- A grip on the free end of a thigh strap: the wearer pulls it to tighten the strap and peels it to open.
- Strap: webbing 50 mm wide and 1 thick, its end corners rounded at 16 mm. Hook tape 3 thick is already sewn under the end.
- It lies on a tapered thigh: the strap's outer face is at a radius of about 76 mm at mid width, with a taper of 8 degrees.
- To open the band, the whole end must slip through a slot in a plastic shell, about 52 mm long and 6 wide at its tightest.
- Pulled by bare or gloved fingers, many times a day, in rain and sweat.
- Joined to the strap by sewing.
- 1,000 a year.

The slot decides the thickness. Webbing and hook tape already make 4 mm, so the tab may add little: leather 1 mm thick brings the end to 5 and still passes. Leather that thin does not fray at a cut edge, gives a better grip than webbing, and can be sewn by the same machine as the strap.

Length is about 43 mm along the strap, enough for the fingertips behind a thumb. Width is 51, so it covers the webbing's edges by 0.5 on each side and stays inside the slot's 52.

The free end is rounded at 16 like the strap beneath it, which also helps it find the slot; the other end keeps nearly square corners of 1 mm.

Because the thigh tapers, the flat blank is a slight arc and not a rectangle. It then lies on the strap without a pucker. Die cutting makes that shape as easily as a straight one.

The model, in OpenSCAD:

```openscad
// Left thigh tab.

$fn = 360;

THIGH_R = 71;
THIGH_TAPER = 8;
THIGH_WIDTH = 50;
THIGH_TAB = 32;
WEBBING = 1;
SHELL_T = 3;
TAB_T = 1;
TAB_CORNER = 16;

function polar(r, angle) = [r * cos(angle), r * sin(angle)];

// Radius and height of a point that lies along the cone's slope from its middle, and out from its skin.
function on_cone(r, taper, along, out) = [
    r + along * sin(taper) + out * cos(taper),
    along * cos(taper) - out * sin(taper)
];

// What lies outside a rounded corner, drawn about the centre of its arc.
module corner_waste(corner, way, up) {
    difference() {
        translate([-way * corner, up * corner])
            square(2 * corner, center = true);
        circle(corner + 0.05);
    }
}

// A strip lying round a limb from angle a0 to a1, with its corners rounded at either end.
module wrap(r, taper, height, inner, outer, a0, a1, corners) {
    difference() {
        rotate([0, 0, a0])
            rotate_extrude(angle = a1 - a0)
                polygon([
                    on_cone(r, taper, -height / 2, inner),
                    on_cone(r, taper, -height / 2, outer),
                    on_cone(r, taper, height / 2, outer),
                    on_cone(r, taper, height / 2, inner)
                ]);

        for (end = [[a0, 1, corners[0]], [a1, -1, corners[1]]], up = [-1, 1]) {
            a = end[0];
            way = end[1];
            corner = end[2];
            skin = on_cone(r, taper, up * (height / 2 - corner), outer);
            at = polar(skin[0], a + way * asin(corner / skin[0]));

            translate([at[0], at[1], skin[1]])
                rotate([0, taper, a])
                    rotate([90, 0, 90])
                        linear_extrude(2 * (outer - inner + corner / 2), center = true)
                            corner_waste(corner, way, up);
        }
    }
}

module tab() {
    top = 2 * WEBBING + SHELL_T;
    wrap(THIGH_R, THIGH_TAPER, THIGH_WIDTH + 1, top, top + TAB_T, -0.5, THIGH_TAB, [TAB_CORNER, 1]);
}

tab();
```
